Job: pass the torque of a miniature servo from its third gear to its output wheel. The piece turns on a fixed, hardened 1.2 mm pin.

Lengths are from the thrust face at the pin's front end. The output wheel lies from 0.06 to 2.86 mm, 4.65 mm to one side: 22 teeth, module 0.3, tip diameter 6.96 mm. It must turn 2.44 times slower than this gear. The driving pinion lies from 2.92 to 5.36 mm, 4.1 mm to the other side: 10 teeth, module 0.2, tip diameter 2.5 mm, reduction 3.1. The next gear on the pin begins at 5.02 mm. The case walls are 6.7 mm apart, and behind the output wheel runs a 2.6 mm shaft on the same axis.

At stall the driving side brings 0.1 N m, and the output tooth force is 71 N. Play at the horn must stay low. Our hob stops at module 0.3. 20,000 a year, running in grease.

The two reductions fix 31 teeth at module 0.2 and 9 teeth at module 0.3. I make wheel and pinion as one metal-injection moulding in 16MnCr5, because the hob cannot cut the wheel, and one piece needs no joint to carry 0.1 N m.

The output mesh sets the hardness. 71 N over 2.8 mm gives about 1,700 MPa on the flanks, so the gear is case-hardened. The pinion's root is 2.19 mm across, leaving 0.49 mm round the bore.

The wheel's tip diameter is 6.46 mm, which clears the output shaft by 0.12 mm. Its face is 1.7 mm. The gear is 4.9 mm long overall, with 0.06 mm free at each end. The bore runs the full length and bears on all but its 0.3 mm lead-in, so the pin's 100 N spreads to 100 / (1.2 x 4.6) = 18 MPa. It is moulded under size and reamed to 1.21 mm. Only 0.015 mm is taken off the wheel's teeth for backlash.

CAD program (FreeCAD, mm):

```python
"""Fourth gear.

It stands on the wheel's rear face, z = 0, which lies 4.96 mm from the thrust face at the pin's front end; z points toward that thrust face.
"""

import math
import FreeCAD as App
import Part
from FreeCAD import Vector

LEAD_IN, FLARE = 0.3, 0.12  # length and flare of the chamfer at the pinion end of the bore
MESHES = [(0.2, 9, 31, 0.6), (0.2, 10, 31, 0.7), (0.2, 11, 30, 0.8), (0.2, 10, 31, 1.7), (0.3, 9, 22, 2.8)]
PRESSURE_ANGLE, TIP_CLEARANCE, ROOT_FILLET = 20, 0.25, 0.4  # degrees; in modules
SHIFTS = [0.35, 0.35, 0.35, 0.35, 0.3]  # pinions are shifted out, wheels in
TIPS = [(2.3, 6.44), (2.5, 6.46), (2.7, 6.28), (2.5, 6.46), (3.45, 6.96)]  # pinion and wheel: contact ratios of 1.3 to 1.4
BACKLASH = [0.04, 0.03, 0.03, 0.015, 0.015]  # off the wheels' teeth; with the play in the bores, 0.9 degrees at the horn
CENTRES = [module * (pinion + wheel) / 2 for module, pinion, wheel, _ in MESHES]
OUTPUT_X = 7.5
PIN_B_X = OUTPUT_X - CENTRES[4]  # second and fourth gear
PIN_A_X = PIN_B_X - CENTRES[1]  # first and third gear
PIN_A_D = 1
PIN_B_D = 1.2
PINS = [(PIN_A_X, PIN_A_D), (PIN_B_X, PIN_B_D)]
BORE_PLAY = 0.01
LEVEL_GAP = 0.4
END_PLAY = 0.06
BEARING = (4, 7, 2)
BEARING_Y = 1.0
COLLAR_L = 0.2
COVER_BOSS_Y = BEARING_Y + BEARING[2]
WHEEL_Y = [COVER_BOSS_Y + COLLAR_L + sum(face for *_, face in MESHES[k:]) + LEVEL_GAP * (4 - k) for k in range(5)]
GEAR_FRONT_Y = [WHEEL_Y[2] + END_PLAY, WHEEL_Y[3] + END_PLAY, WHEEL_Y[4] + END_PLAY, COVER_BOSS_Y + COLLAR_L]
GEAR_BORES = [d + BORE_PLAY for _, d in 2 * PINS]


def polar(r, degrees):
    return Vector(r * math.cos(math.radians(degrees)), r * math.sin(math.radians(degrees)), 0)


def gear_outline(module, teeth, shift, tip_r, root_r, thinning=0.0):
    """Involute teeth with filleted roots, the first on +x."""
    pressure = math.radians(PRESSURE_ANGLE)
    pitch_r = module * teeth / 2
    base_r = pitch_r * math.cos(pressure)
    foot_r = max(base_r, root_r + 1.2 * ROOT_FILLET * module)
    thickness = module * (math.pi / 2 + 2 * shift * math.tan(pressure)) - thinning

    def involute(r):
        angle = math.acos(min(base_r / r, 1))
        return math.tan(angle) - angle

    def half(r):
        return math.degrees(thickness / (2 * pitch_r) + involute(pitch_r) - involute(r))

    step = 360 / teeth
    flank = [foot_r + (tip_r - foot_r) * share for share in (0, 0.1, 0.25, 0.45, 0.7, 1)]

    # the root fillet touches the root circle and the radial foot of the tooth
    fillet_r = ROOT_FILLET * module
    fillet_turn = math.degrees(math.asin(fillet_r / (root_r + fillet_r)))
    fillet_top_r = math.sqrt((root_r + fillet_r) ** 2 - fillet_r ** 2)

    def tooth_side(at, side):
        """Fillet, foot and flank, from the root to the tip."""
        foot = at + side * half(foot_r)
        centre = polar(root_r + fillet_r, foot + side * fillet_turn)
        middle = centre + polar(fillet_r, foot + side * (fillet_turn / 2 - 135))
        curve = Part.BSplineCurve()
        curve.interpolate([polar(r, at + side * half(r)) for r in flank])
        return [
            Part.Arc(polar(root_r, foot + side * fillet_turn), middle, polar(fillet_top_r, foot)).toShape(),
            Part.LineSegment(polar(fillet_top_r, foot), polar(foot_r, foot)).toShape(),
            curve.toShape(),
        ]

    edges = []
    root_start = half(foot_r) + fillet_turn
    for k in range(teeth):
        at = k * step
        edges += tooth_side(at, -1)
        edges.append(Part.Arc(polar(tip_r, at - half(tip_r)), polar(tip_r, at), polar(tip_r, at + half(tip_r))).toShape())
        edges += reversed(tooth_side(at, 1))
        edges.append(Part.Arc(*[polar(root_r, at + turn) for turn in (root_start, step / 2, step - root_start)]).toShape())
    return Part.Face(Part.Wire(edges))


def pinion_tip_r(mesh):
    return TIPS[mesh][0] / 2


def wheel_tip_r(mesh):
    return TIPS[mesh][1] / 2


def pinion_outline(mesh):
    module, teeth, _, _ = MESHES[mesh]
    root_r = CENTRES[mesh] - wheel_tip_r(mesh) - TIP_CLEARANCE * module
    return gear_outline(module, teeth, SHIFTS[mesh], pinion_tip_r(mesh), root_r)


def wheel_outline(mesh):
    module, _, teeth, _ = MESHES[mesh]
    root_r = CENTRES[mesh] - pinion_tip_r(mesh) - TIP_CLEARANCE * module
    return gear_outline(module, teeth, -SHIFTS[mesh], wheel_tip_r(mesh), root_r, BACKLASH[mesh])


k = 3

high, bore_r = WHEEL_Y[k] - GEAR_FRONT_Y[k], GEAR_BORES[k] / 2
wheel = wheel_outline(k).extrude(Vector(0, 0, MESHES[k][3]))
pinion = pinion_outline(k + 1).extrude(Vector(0, 0, high))
gear = wheel.fuse(pinion).removeSplitter()
gear = gear.cut(Part.makeCylinder(bore_r, high))
# the pinion goes onto the pin first
gear = gear.cut(Part.makeCone(bore_r, bore_r + FLARE, LEAD_IN, Vector(0, 0, high - LEAD_IN)))

result = gear
Part.show(result)
```
